- Function: a walk-behind lifter's chassis slides sideways on its front axle. This second guide, parallel to the axle and 70 mm ahead of it, keeps the two wheel carriers from swinging round the axle.
- Datum: the machine's centreline.
- Carriers: 10 mm plates with inner faces at 195 mm each side. Each has an 11 mm clearance hole on the guide's axis.
- Chassis: two plain bronze bushes, 25 mm nominal bore, each from 120 to 145 mm off centre. They travel 50 mm each way.
- Load: the shift actuator pushes 3 kN along a line 75 mm from the axle. The couple puts up to 0.85 kN across the guide at a bush.
- Close to the floor: grit, splashes, grease.
- Volume: 200 a year.

Grit and a sliding bush call for a hard, smooth surface, so I take 42CrMo4 bar, ground and hard chromed. The diameter is 24.95 mm, which leaves running play in the 25 mm bushes.

The length is 390 mm, exactly the distance between the carriers. The ends butt on the plates and set their spacing, and an M10 bolt at each end pulls them tight. That needs only facing and tapping, with no shoulders or grooves. The threads are 26 mm deep.

Strength is no problem. With a bush at the end of its travel, 112 mm from one carrier, 0.85 kN bends the rod with 68 N m. On 1,525 mm³ that is 45 MPa. The 1 mm end chamfers let the rod pass through the bushes at assembly without scraping the bronze.

CAD program (CadQuery, mm):

```python
"""Guide rod."""

import cadquery as cq

PLAY = 0.05  # comes off every pin that turns or slides
END_THREAD_L = 26
SHIFT = 50
GUIDE_D = 25
NOSE_Y = 120
NOSE_T = 15
SLIDE_FLANGE = 10
CARRIER_Y = NOSE_Y + NOSE_T + SLIDE_FLANGE + SHIFT

PITCH = {3: 0.5, 4: 0.7, 5: 0.8, 6: 1, 8: 1.25, 10: 1.5, 12: 1.75, 16: 2, 20: 2.5}  # ISO 261 coarse
TAP_DRILL = {4: 3.3, 5: 4.2, 6: 5, 8: 6.8, 10: 8.5, 12: 10.2}
TAP_RUN_OUT = 3  # pitches of drilled hole under a thread

d = GUIDE_D
length = 2 * CARRIER_Y
thread = 10

pin = (
    cq.Workplane("XY")
    .circle((d - PLAY) / 2)
    .extrude(length / 2, both=True)
    .faces("<Z or >Z")
    .edges()
    .chamfer(1)
)
for end in ("<Z", ">Z"):
    pin = (
        pin.faces(end)
        .workplane(origin=(0, 0, 0))
        .cboreHole(
            TAP_DRILL[thread],
            thread,
            END_THREAD_L,
            depth=END_THREAD_L + TAP_RUN_OUT * PITCH[thread],
        )
    )

result = pin
```
